In the pump's motor-end cover a turning disc throws oil at the roof. Catch what drips down between the two shafts, and lead it into a pocket that feeds their bearings.

The datum is the machined face of the bearing bosses, midway between the shafts, which lie 60 mm to either side:
- The pocket is a 90° vee in this face, 24 mm deep. Its rounded bottom is about 50 mm up and its open top 64 mm up. Its front is open too, and would spill.
- Two M5 threads, 10 mm deep, lie 51 mm up and 19 mm to either side.
- The disc is Ø150, on one shaft, 20 to 22 mm out from the face. Catch oil on both sides of it.
- Round bearing caps, Ø102, surround both shafts.
- The cover leaves at least 50 mm in front of the face.

It stays in oil mist, with no load but the oil. 300 a year.

Two tasks, catching oil and shutting the pocket's open front, fit in one piece of 2 mm steel sheet, cut on the laser and bent. Oil mist keeps DC01 from rusting.

The foot is a 52 × 14 mm tab held by the two M5 screws. It covers the lower part of the vee, so oil collects behind it instead of running out. It also fits between the bearing caps.

From the tab the sheet bends outward into a trough 30 mm wide and 12 mm high. This ends about 40 mm from the boss face, well past the disc at 22 mm, so it catches drips on both sides. At 15 mm either side of centre it passes the disc's rim with about 6 mm to spare.

The floor falls 5° toward the pocket, 3 mm over its length, and the oil runs over the rounded bend into the vee. The side walls start 2 mm beyond that bend, so only a plain 22 mm strip has to be bent there.

The part in build123d (millimetres):

```python
"""Drive gutter."""

from build123d import *

CLEAR = {4: 4.5, 5: 5.5, 6: 6.6, 8: 9, 10: 11, 12: 14.5, 16: 18}
BRIDGE_TOP = 64
GUTTER_W, GUTTER_H, GUTTER_T, GUTTER_BEND, GUTTER_FALL = 30, 12, 2, 2, 5  # it falls by so many degrees toward the pocket
DRIVE_GUTTER_L = 36
TAB_W, TAB_H, TAB_CORNER, TAB_SCREWS, TAB_UP = 52, 14, 3, 38, 51  # the gutter's foot, which shuts the pocket's front
TAB_HOLES = [Pos(side * TAB_SCREWS / 2, TAB_UP) for side in (1, -1)]
length = DRIVE_GUTTER_L

t, outer = GUTTER_T, GUTTER_BEND + GUTTER_T
neck, bend_y = GUTTER_W - 2 * outer, BRIDGE_TOP - GUTTER_BEND
bend = Axis((0, bend_y, outer), (1, 0, 0))
floor = Pos(bend.position) * Rot(-GUTTER_FALL, 0, 0) * Pos(0, GUTTER_BEND)
upright = (Align.CENTER, Align.MIN)
with BuildPart() as part:
    with BuildSketch() as tab:
        with Locations((0, TAB_UP)):
            RectangleRounded(TAB_W, TAB_H, TAB_CORNER)
            Rectangle(neck, bend_y - TAB_UP, align=upright)
        fillet(tab.vertices().filter_by_position(Axis.X, -neck / 2 - 1, neck / 2 + 1).group_by(Axis.Y)[0], t)
        with Locations(TAB_HOLES):
            Circle(CLEAR[5] / 2, mode=Mode.SUBTRACT)
    extrude(amount=t)
    revolve(part.faces().sort_by(Axis.Y)[-1], bend, 90 - GUTTER_FALL)
    with BuildSketch(Plane(floor)):  # the walls start one thickness beyond the bend
        Rectangle(neck, t, align=upright)
    extrude(amount=t)
    with BuildSketch(Plane(floor).offset(t)):
        RectangleRounded(GUTTER_W, 2 * GUTTER_H, outer, align=upright)
        offset(amount=-t, mode=Mode.SUBTRACT)
        Rectangle(GUTTER_W, GUTTER_H, align=upright, mode=Mode.INTERSECT)
    extrude(amount=length - t)

result = part.part
```
